The output of a small air-driven turning unit is this piece, joining its pinion to whatever fixture the user mounts. Heights are from the housing's top face, on the turning axis. A 17 × 26 × 5 mm bearing lies flush below that face; its outer ring starts at 20 mm diameter and must stay free. The pinion's stub, 10.03 mm in diameter, reaches from −5 to +7.5 mm, with a flat 4 mm from the axis over its top 4.2 mm. The fixture's underside lies at +6.5 mm and has a 14 mm recess 2 mm deep, four M4 screws on a 25 mm circle that reach 4 mm down, and a hole for a 3 mm dowel at 12.5 mm radius, in line with the flat. Torque is 2.7 N m in both directions, with 20 N sideways 54 mm above the fixture's underside. 200 a year, indoors.

Bearing seat, pinion bore and fixture spigot must share one axis, so this is a turned piece. I choose 42CrMo4, reamed for the stub, ground at the journal and blackened.

The 17 mm journal ends at a 19.5 mm shoulder, which touches only the bearing's inner ring. The disc is 34 mm across and 6 mm thick and runs 0.5 mm above the housing. Its M4 threads go right through, and the screws stop 2 mm short of the underside.

The stub is pressed into a 10 mm bore 8.5 mm deep, with 3.5 mm of wall round it. Above that, the opening has a flat at 4.05 mm, which clocks the flange to the teeth and backs up the press fit.

A 13.97 mm spigot, 1.5 mm high, centres the fixture. The dowel is pressed into a 2.98 mm hole. If it carried all the torque it would see 216 N, about 31 MPa in shear.

The model, in build123d:

```python
"""Flange. z = 0 lies on the turning axis, 15 mm below the housing's top face; the fixture is toward +z."""

import math
from build123d import *

POINT = 140  # carbide drills
EDGE = 0.4  # chamfer at the journal's end
LEAD = 0.3  # lead-in of the stub's bore and the spigot, and chamfer on the disc
BARREL_H = 30
UPPER_BEARING = (17, 26, 5)
UPPER_Z = BARREL_H / 2 - UPPER_BEARING[2]
UPPER_JOURNAL = UPPER_BEARING[0]
FLANGE_D, FLANGE_T, FLANGE_GAP, FLANGE_CIRCLE = 34, 6, 0.5, 25
FLANGE_TOP = BARREL_H / 2 + FLANGE_GAP + FLANGE_T
SHOULDER_D = 19.5
STUB_D = 10
STUB_SEAT = 8.5
FLAT_X = 4
FLAT_PLAY = 0.05
FLAT_SOCKET_D, FLAT_SOCKET_R, REAM_STOCK, REAM_SHORT = 11.6, 1.7, 0.2, 0.5
SPIGOT_TOP_D, SPIGOT_TOP_H, SPIGOT_TOP_PLAY = 14, 1.5, 0.03
DOWEL_D = 3
DOWEL_PRESS = 0.02


def half_section(points):
    """The (radius, z) outline of a round piece, for revolving about Z."""
    with BuildSketch(Plane.XZ) as section:
        with BuildLine():
            Polyline(*points, close=True)
        make_face()
    return section.sketch


def hole(*steps, mouth=0.0, angle=45, point=False):
    """Cuts a stepped hole of (diameter, depth) down from each current location."""
    r = steps[0][0] / 2
    points, top = [(0, 0)] + ([(r + mouth, 0)] if mouth else []), mouth / math.tan(math.radians(angle))
    for d, depth in steps:
        points += [(d / 2, -top), (d / 2, -depth)]
        top = depth
    points.append((0, -top - point * steps[-1][0] / 2 / math.tan(math.radians(POINT / 2))))
    with BuildPart() as tool:
        revolve(half_section(points), Axis.Z)
    add(tool.part, mode=Mode.SUBTRACT)


def facing(normal, *points):
    """Locations at these points, with z along the outward normal."""
    return Locations(*[Plane(p, z_dir=normal).location for p in points])


def flat_socket():
    """The opening in the flange's top that takes the flat of the pinion's stub."""
    with BuildSketch() as socket:
        Circle(FLAT_SOCKET_D / 2)
        with Locations((FLAT_X + FLAT_PLAY, 0)):
            Rectangle(FLAT_SOCKET_D, FLAT_SOCKET_D, align=(Align.MIN, Align.CENTER), mode=Mode.SUBTRACT)
        fillet(socket.vertices().group_by(Axis.X)[-1], FLAT_SOCKET_R)
    return socket.sketch


high, flange, spigot = UPPER_JOURNAL / 2, FLANGE_D / 2, (SPIGOT_TOP_D - SPIGOT_TOP_PLAY) / 2
under, top = FLANGE_TOP - FLANGE_T, FLANGE_TOP + SPIGOT_TOP_H
with BuildPart() as part:
    revolve(half_section([
        (0, UPPER_Z), (high - EDGE, UPPER_Z), (high, UPPER_Z + EDGE), (high, BARREL_H / 2), (SHOULDER_D / 2, BARREL_H / 2), (SHOULDER_D / 2, under),
        (flange - LEAD, under), (flange, under + LEAD), (flange, FLANGE_TOP - LEAD), (flange - LEAD, FLANGE_TOP),
        (spigot, FLANGE_TOP), (spigot, top - LEAD), (spigot - LEAD, top), (0, top)]), Axis.Z)
    with facing((0, 0, -1), (0, 0, UPPER_Z)):
        hole((STUB_D, STUB_SEAT), (STUB_D - REAM_STOCK, STUB_SEAT + REAM_SHORT), mouth=LEAD)
    extrude(flat_socket().moved(Pos(0, 0, top)), UPPER_Z + STUB_SEAT - top, mode=Mode.SUBTRACT)
    with Locations((0, 0, FLANGE_TOP)), PolarLocations(FLANGE_CIRCLE / 2, 4, 45):
        hole((4, FLANGE_T))
    with Locations((FLANGE_CIRCLE / 2, 0, FLANGE_TOP)):
        hole((DOWEL_D - DOWEL_PRESS, FLANGE_T))

result = part.part
```
